A spring drives this wedge down to press a brake shoe against a rail, and a piston lifts it 0.9 mm to let go. It slides in a 13 mm bore; from the bore's axis and the height of the shoe's middle, the shoe's bronze face passes y -3.4 and leans 10 degrees, so that the wedge gets thicker upward. The spring, 12.6 mm outside and 8.1 mm inside, seats at z 3.5 with 303 N closed and 363 N open. The piston's top rests at z -8.2 and must be 0.9 mm clear of the closed wedge, and it reaches at most 1.5 mm beyond the axis: past it a ledge of the bore stands at z -6.7. Sliding faces are greased, with friction of 0.08 at most; 800 a year.

At 10 degrees and 0.08, the spring's 303 N give 303 / (tan 14.6° + 0.08) = 890 N at the shoe. Two friction angles come to 9.1 degrees, less than the slope, so the wedge doesn't jam when the piston lifts it.

A round body suits a drilled bore and is quick to turn. I make it 12.96 mm across in O1, mill the slope, harden it through, and grind round and slope, since both slide under load. The foot ends at z -7.3, which leaves the 0.9 mm to the piston. On the side away from the rail the foot is cut back to z -5.4, 1.3 mm above the ledge, so the wedge can still sink as the shoe wears. A spigot, 6.6 mm across and 2.5 mm high, centres the spring, with a 0.5 mm radius at its root.

The model, in FreeCAD:

```python
"""Brake wedge. About its axis, with z = 0 at the height of the grooves; the rail lies toward -y."""

import math
import FreeCAD as App
import Part
from FreeCAD import Vector

AXIS_Z = 19  # the middle of the rail's grooves
LEAD_IN = 0.3  # chamfer of the round body's rims, at foot and top
LID_SEAT = 3
LID_SPIGOT_H = 1.3
PISTON_H = 6.5
PISTON_Z = LID_SEAT + LID_SPIGOT_H
SHOE_H = 5
WEAR_GAP = 0.9  # between piston and wedges: they can follow shoes that wear by 0.15, and a thicker shim, the bronze strip bonded to the shoe as its face, then brings the force back
WEDGE_D = 13
WEDGE_PLAY = 0.04
WEDGE_ANGLE = 10
WEDGE_FLAT = 3.4  # from its axis, level with the grooves
WEDGE_FOOT, WEDGE_STEP = PISTON_Z + PISTON_H + WEAR_GAP, 13.6
WEDGE_TOP = AXIS_Z + SHOE_H / 2 + WEAR_GAP + 0.1  # the spring stays above the shoe, however far the wedge follows
WEDGE_SPIGOT_D, WEDGE_SPIGOT_H, WEDGE_ROOT_R = 6.6, 2.5, 0.5


def wedge_face(y):
    """The slope of wedge, shim and shoe, y from the origin at the height of the grooves; its -y points at the rail."""
    return App.Placement(Vector(0, y, 0), App.Rotation(Vector(1, 0, 0), WEDGE_ANGLE))


r, foot, top = (WEDGE_D - WEDGE_PLAY) / 2, WEDGE_FOOT - AXIS_Z, WEDGE_TOP - AXIS_Z
spigot_r = WEDGE_SPIGOT_D / 2

# half section on the rail's side of the axis
lower = [Vector(0, -x, z) for x, z in (
    (0, foot), (r - LEAD_IN, foot), (r, foot + LEAD_IN), (r, top - LEAD_IN), (r - LEAD_IN, top),
    (spigot_r + WEDGE_ROOT_R, top))]
upper = [Vector(0, -x, z) for x, z in (
    (spigot_r, top + WEDGE_ROOT_R), (spigot_r, top + WEDGE_SPIGOT_H - 0.5),
    (spigot_r - 0.5, top + WEDGE_SPIGOT_H), (0, top + WEDGE_SPIGOT_H))]
k = WEDGE_ROOT_R * (1 - math.sqrt(0.5))
root = Part.Arc(lower[-1], Vector(0, -(spigot_r + k), top + k), upper[0]).toShape()
outline = upper + [lower[0]]
edges = [Part.LineSegment(a, b).toShape() for a, b in zip(lower, lower[1:])]
edges.append(root)
edges += [Part.LineSegment(a, b).toShape() for a, b in zip(outline, outline[1:])]
section = Part.Face(Part.Wire(edges))
wedge = section.revolve(Vector(0, 0, 0), Vector(0, 0, 1), 360)

rail_side = Part.makeBox(2 * WEDGE_D, WEDGE_D, 2 * WEDGE_D, Vector(-WEDGE_D, -WEDGE_D, -WEDGE_D))
rail_side.Placement = wedge_face(-WEDGE_FLAT) * rail_side.Placement
wedge = wedge.cut(rail_side)

# only its toe reaches down into the cylinder
step = WEDGE_STEP - AXIS_Z
relief = Part.makeBox(2 * WEDGE_D, WEDGE_D, step - (foot - 1), Vector(-WEDGE_D, 0, foot - 1))
corner = [e for e in relief.Edges if e.CenterOfMass.distanceToPoint(Vector(0, 0, step)) < 1e-4]
relief = relief.makeFillet(WEDGE_ROOT_R, corner)
wedge = wedge.cut(relief).removeSplitter()

result = wedge
Part.show(result)
```
